Two of these hold the cover on a robot's sensor head, one along each side. The head is a sheet tray with a front and a back wall, and its cover closes the top.

- Tray: the walls' inner faces are 89 mm apart. One M3 screw comes through each wall, 4 mm below the cover's inner face and 34 mm from the head's centre plane.
- Cover: two M3 screws come down from above, 12.5 mm from each wall and also 34 mm from the centre plane.
- Room: the cover's side is 40.5 mm from the centre plane; the camera and lamp reach up to 13 mm below the cover's inner face.
- Load: a push of 100 N on the cover.
- The cover is taken off often, so its threads must last longer than threads cut in thin sheet.

Four a year.

Screws from three directions have to find thread in a narrow space, which a square bar offers without any bending. At 8 mm square, its centre lies on the wall screws when its top touches the cover. It stays 5 mm above the camera and lamp and 2.5 mm inside the cover's wall.

The bar is sawn from 6061 stock to 89 mm and tapped in a jig. The end threads are 6 mm deep and their drill goes to 7.5, so it stops 3.5 mm short of the cross holes. The cover's threads run through all 8 mm of the bar.

Fixed between the walls, the bar also props them apart. A push of 100 N on its middle makes 2.2 N m, or 26 MPa. The holes are symmetrical, so one bar fits both sides, either way round.

The part in build123d (millimetres):

```python
"""Head bar. X runs forward along its axis, from the outer face of the 1.5 mm back wall; Z is up."""

from build123d import *

THREAD_PITCH = {2.5: 0.45, 3: 0.5, 4: 0.7, 5: 0.8, 6: 1}
TAP_DRILL = {2.5: 2.05, 3: 2.5, 4: 3.3, 5: 4.2, 6: 5}
X = Vector(1, 0, 0)
Z = Vector(0, 0, 1)
DOWN = (Align.CENTER, Align.CENTER, Align.MAX)
HEAD_L = 92
HEAD_T = 1.5
HEAD_BAR = 8
HEAD_BAR_SCREWS = (14, 78)


def facing(point, way):
    return Plane(origin=point, z_dir=way).location


def holes(points, way, d, depth):
    """Holes into the face whose outward normal is way."""
    with Locations(*[facing(point, way) for point in points]):
        Cylinder(d / 2, depth, align=DOWN, mode=Mode.SUBTRACT)


def tapped(points, way, m, depth):
    """Blind threads; the tap drill goes three pitches deeper."""
    holes(points, way, m, depth)
    holes(points, way, TAP_DRILL[m], depth + 3 * THREAD_PITCH[m])


with BuildPart() as bar:
    with Locations((HEAD_L / 2, 0)):
        Box(HEAD_L - 2 * HEAD_T, HEAD_BAR, HEAD_BAR)
    tapped([(HEAD_T, 0, 0)], -X, 3, 6)
    tapped([(HEAD_L - HEAD_T, 0, 0)], X, 3, 6)
    holes([(x, 0, HEAD_BAR / 2) for x in HEAD_BAR_SCREWS], Z, 3, HEAD_BAR)

result = bar.part
```
